- Closes the spring chamber of a small oil accumulator in a prosthetic knee, and keeps water out.
- Datum: the inner face of a retaining ring in the chamber's 18 mm bore; depths run inward. The ring's groove is 19 mm across, and a 20-degree ramp leads from it into the bore.
- Outer spring: 16.6 mm outside, 2.2 mm wire, ends at 4 mm depth.
- Inner spring: 11.5 mm outside, 1.5 mm wire, ends at 7 mm depth.
- Neither spring may rub on the bore or on the other.
- The accumulator's piston has a central stem, 8.2 mm across, which must be stopped at 12 mm depth.
- Both springs together push outward with up to about 370 N.
- Rain and sweat outside, -10 to 40 °C.
- Needed: 300 a year.

One turned piece can close, seal, guide and stop. I make it from 7075 aluminium, anodised black; 370 N is little for a 4 mm disc held at its rim.

The disc is 17.9 mm across, 0.1 mm under the bore. A groove in its edge, 2 mm wide and 15.6 mm at the root, takes an O-ring of 15.5 x 1.5. The cord has 1.2 mm of room in the bore, so it is squeezed by a fifth.

Inward follows a stepped spigot. Its first step, 11.9 mm across and 3 mm long, centres the outer spring with 0.3 mm of play, and its end seats the inner one. An 8.2 mm stem then centres the inner spring and ends 8 mm from the disc, where it meets the piston's stem. The chamfers let the coils slide on.

The part in CadQuery (millimetres):

```python
"""Accumulator cap. Seals the springs' room against the weather; its spigot guides them and stops the piston.

z = 0 is the disc's inner face, at 4 mm depth from the retaining ring; z points outward, against the brief's depths."""

import cadquery as cq

LEAD_IN = 0.5
SMALL_LEAD = 0.3
STORE_BORE = 18
STORE_COIL = (16.6, 2.2)
INNER_COIL = (11.5, 1.5)
STORE_PLAY = 0.2
STORE_CAP_THICK, STORE_CAP_GROOVE, STORE_CAP_SPIGOT, STORE_STEP, SPIGOT_PLAY = 4, (1, 2, 15.6), 8, 3, 0.3


def grooved(body, groove):
    start, width, root = groove
    ring = cq.Workplane("XY", origin=(0, 0, start)).circle(STORE_BORE / 2).circle(root / 2).extrude(width)
    return body.cut(ring)


def spring_spigot(length):
    """A step for the outer spring and a stem for the inner, from a face outward."""
    step, stem = (outside - 2 * wire - SPIGOT_PLAY for outside, wire in (STORE_COIL, INNER_COIL))
    step_body = cq.Workplane("XY").circle(step / 2).extrude(-STORE_STEP).faces("<Z").edges().chamfer(SMALL_LEAD)
    stem_body = cq.Workplane("XY").circle(stem / 2).extrude(-length).faces("<Z").edges().chamfer(2 * LEAD_IN)
    return step_body.union(stem_body)


disc = (
    cq.Workplane("XY")
    .circle((STORE_BORE - STORE_PLAY / 2) / 2)
    .extrude(STORE_CAP_THICK)
    .edges("%CIRCLE")
    .chamfer(SMALL_LEAD)
)
cap = grooved(disc, STORE_CAP_GROOVE).union(spring_spigot(STORE_CAP_SPIGOT))

result = cap
```
